- Keeps grit off the sliding plunger of a drone's sprung landing leg.
- Datum: the flat top of the foot, 30 square, to which the boot is fixed.
- The leg's tube, 25 square, ends level 48 above the foot. The axis between them leans 16.2° sideways and 16.2° lengthwise.
- The plunger on that axis is round, 18 across.
- In a hard landing the tube comes down 25 along the axis within a few hundredths of a second, then returns. The boot must follow without adding noticeable force.
- Trapped air and water must get out.
- Outdoors, with mud, frost and sunlight.
- 200 a year, renewed by dealers as a wear part.

A moulded bellows needs a tool, and its folds need room that the short gap doesn't give. A sleeve of soft sponge simply squashes, so I cut it from square foam hose.

The outside is 25 square, the same as the leg, so there is no ledge between them. The wall is 3, which leaves 19 inside and 0.5 on each side of the plunger.

Both ends are cut at a compound angle and lie level on foot and tube. Along the leaning axis the boot is 51.9 long, so the stroke of 25 squeezes it by 48 %. Solid rubber would resist that strongly; sponge takes it.

Two notches in the foot end, 12 wide and 5 high, in opposite walls, let air and water out. A slot of 12 x 26 in one wall, centred 25 above the foot along the axis, would pass the air too, but water would stand about 14 deep on the foot before it reached the slot, and could freeze there. The slot would also bare the plunger up to 38 along the axis, while the tube comes down to 27, so grit would be carried into the leg. The notches drain the boot at the foot and lie below the length that slides.

The plunger stands only 0.5 behind the middle of each wall. A notch 5 wide would leave gaps of under 1 beside it, which hold water and clog with mud; at 12 wide they are 2.8. The stroke drives out at most 19 x 19 x 25 mm, or 9 cm³, of air; in 0.02 s that is 15 m/s through notches squeezed to a quarter of their height, which takes less than 1 kPa and adds under 1 N.

The part in FreeCAD (millimetres):

```python
"""Left boot, drawn upright: z runs along the leaning axis, from where it meets the top of the foot."""

import math
import FreeCAD as App
import Part
from FreeCAD import Vector

TUBE_CORNER = 2
LEG = 25
LEG_LEAN = 16.2
LEG_SLOPE = math.tan(math.radians(LEG_LEAN))
BOOT_RISE, BOOT_WALL, BOOT_NOTCH = 48, 3, (12, 5)  # a sponge boot of the leg's own section covers the stroke
LEG_TILT = math.degrees(math.atan(LEG_SLOPE * math.sqrt(2)))


def leg_length(rise):
    return rise / math.cos(math.radians(LEG_TILT))


def level_slab(width, depth, bottom, top, hand):
    """An upright block about a leg's axis, from bottom to top, whose ends lie level when the leg leans."""
    x, y = width / 2, depth / 2
    points = [
        Vector(px, py, bottom - LEG_SLOPE * (hand * px - py))
        for px, py in ((-x, -y), (x, -y), (x, y), (-x, y))
    ]
    face = Part.Face(Part.makePolygon(points + points[:1]))
    return face.extrude(Vector(0, 0, top - bottom))


def cut_level(tube, rise, hand):
    return tube.common(level_slab(2 * LEG, 2 * LEG, 0, leg_length(rise), hand))


BOOT_L = leg_length(BOOT_RISE)
hand = 1

tube = Part.makeBox(LEG, LEG, 4 * BOOT_L, Vector(-LEG / 2, -LEG / 2, -2 * BOOT_L))
tube = tube.makeFillet(TUBE_CORNER, [e for e in tube.Edges if e.BoundBox.ZLength > BOOT_L])
bore = LEG - 2 * BOOT_WALL
tube = tube.cut(Part.makeBox(bore, bore, 4 * BOOT_L, Vector(-bore / 2, -bore / 2, -2 * BOOT_L)))

# through the front and back walls at the foot, for air and water
notches = level_slab(BOOT_NOTCH[0], 2 * LEG, -BOOT_L, leg_length(BOOT_NOTCH[1]), hand)

result = cut_level(tube, BOOT_RISE, hand).cut(notches)
Part.show(result)
```
